- A sliding contact that joins two parallel tracks of a limit circuit, side by side, while a push rod travels 30 mm.
- It sits on a plastic slider's flat face, on two 0.9 mm pegs 2.2 mm apart across the travel. Datum: the pegs' line on that face.
- The tracks' surface is parallel to the face, 0.9 mm above it.
- Room: 5 mm wide; 0.9 mm behind the pegs and 8.3 mm in front of them.
- The circuit board is pushed in last, from behind the pegs forwards, and must ride over the contact without catching.
- 0.44 A at 12 V when running, with short peaks up to 1.9 A; 15 mm/s, under a film of grease. Contact must hold in both directions of travel.
- Yearly number: 100,000.

With 0.9 mm of height, the spring has to be a thin leaf. I stamp it from full-hard stainless 301, 0.12 mm thick, and plate it with gold on nickel for a steady contact.

It is 4.2 mm wide. A slot splits the front into two fingers of 1.25 mm, one for each track, so each follows its own. They point forwards and rise at 7.5 degrees from the root, so the incoming board rides up them. A crest of 0.5 mm inside radius touches the track, and the tip turns down by 40 degrees so that it slides both ways.

That is the shape under load. The die bends the fingers 8 degrees further, 0.85 mm at the crest. Over about 6 mm of length this gives 3 x 193,000 x 0.00018 x 0.85 / 6³ = 0.4 N a finger. The bending stress is 0.4 x 6 / 0.003 = 800 MPa, which is why the strip must be full hard.

The part in OpenSCAD (millimetres):

```openscad
// Wiper. Two sprung fingers that bridge the board's tracks; the pegs stand at x = 0.

$fn = 96;

SLIDER_FACE = 4.6;
PEG_D = 0.9;
PEG_PITCH = 2.2;
WIPER_T = 0.12;
WIPER_W = 4.2;
FINGER_W = 1.25;
WIPER_BASE = 0.9;
WIPER_TIP = 0.8;
WIPER_R = 0.5;
WIPER_HEEL = 0.9;
WIPER_RISE = 7.5;
WIPER_DROP = 40;
BOARD_FACE = 5.5;
BEND_R = WIPER_R + WIPER_T / 2;
FINGER_L = (BOARD_FACE - SLIDER_FACE - WIPER_T - 2 * BEND_R * (1 - cos(WIPER_RISE))) / sin(WIPER_RISE);

ARC_STEPS = 24;
eps = 0.01;

// Centres of the two bends, in x and z
root = [WIPER_BASE, WIPER_T / 2 + BEND_R];
crest = root + 2 * BEND_R * [sin(WIPER_RISE), -cos(WIPER_RISE)]
    + FINGER_L * [cos(WIPER_RISE), sin(WIPER_RISE)];

function arc(centre, r, from, to) =
    [for (i = [0:ARC_STEPS])
        let (a = from + (to - from) * i / ARC_STEPS)
        centre + r * [cos(a), sin(a)]];

// One face of the strip, from heel to tip, at height d above its middle line
function face(d) = concat(
    [[-WIPER_HEEL, WIPER_T / 2 + d]],
    arc(root, BEND_R - d, -90, -90 + WIPER_RISE),
    arc(crest, BEND_R + d, 90 + WIPER_RISE, 90 - WIPER_DROP),
    [crest + (BEND_R + d) * [sin(WIPER_DROP), cos(WIPER_DROP)]
        + WIPER_TIP * [cos(WIPER_DROP), -sin(WIPER_DROP)]]
);

module strip() {
    top = face(WIPER_T / 2);
    rotate([90, 0, 0])
        linear_extrude(WIPER_W, center = true)
            polygon(concat(face(-WIPER_T / 2), [for (i = [len(top) - 1:-1:0]) top[i]]));
}

module slot_overall(length, width) {
    hull()
        for (side = [-1, 1])
            translate([side * (length - width) / 2, 0])
                circle(d = width);
}

difference() {
    strip();
    translate([0, 0, -eps])
        linear_extrude(2 + eps) {
            translate([WIPER_BASE + FINGER_L, 0])
                slot_overall(2 * FINGER_L + 1, WIPER_W - 2 * FINGER_W);
            for (side = [-1, 1])
                translate([0, side * PEG_PITCH / 2])
                    circle(d = PEG_D);
        }
}
```
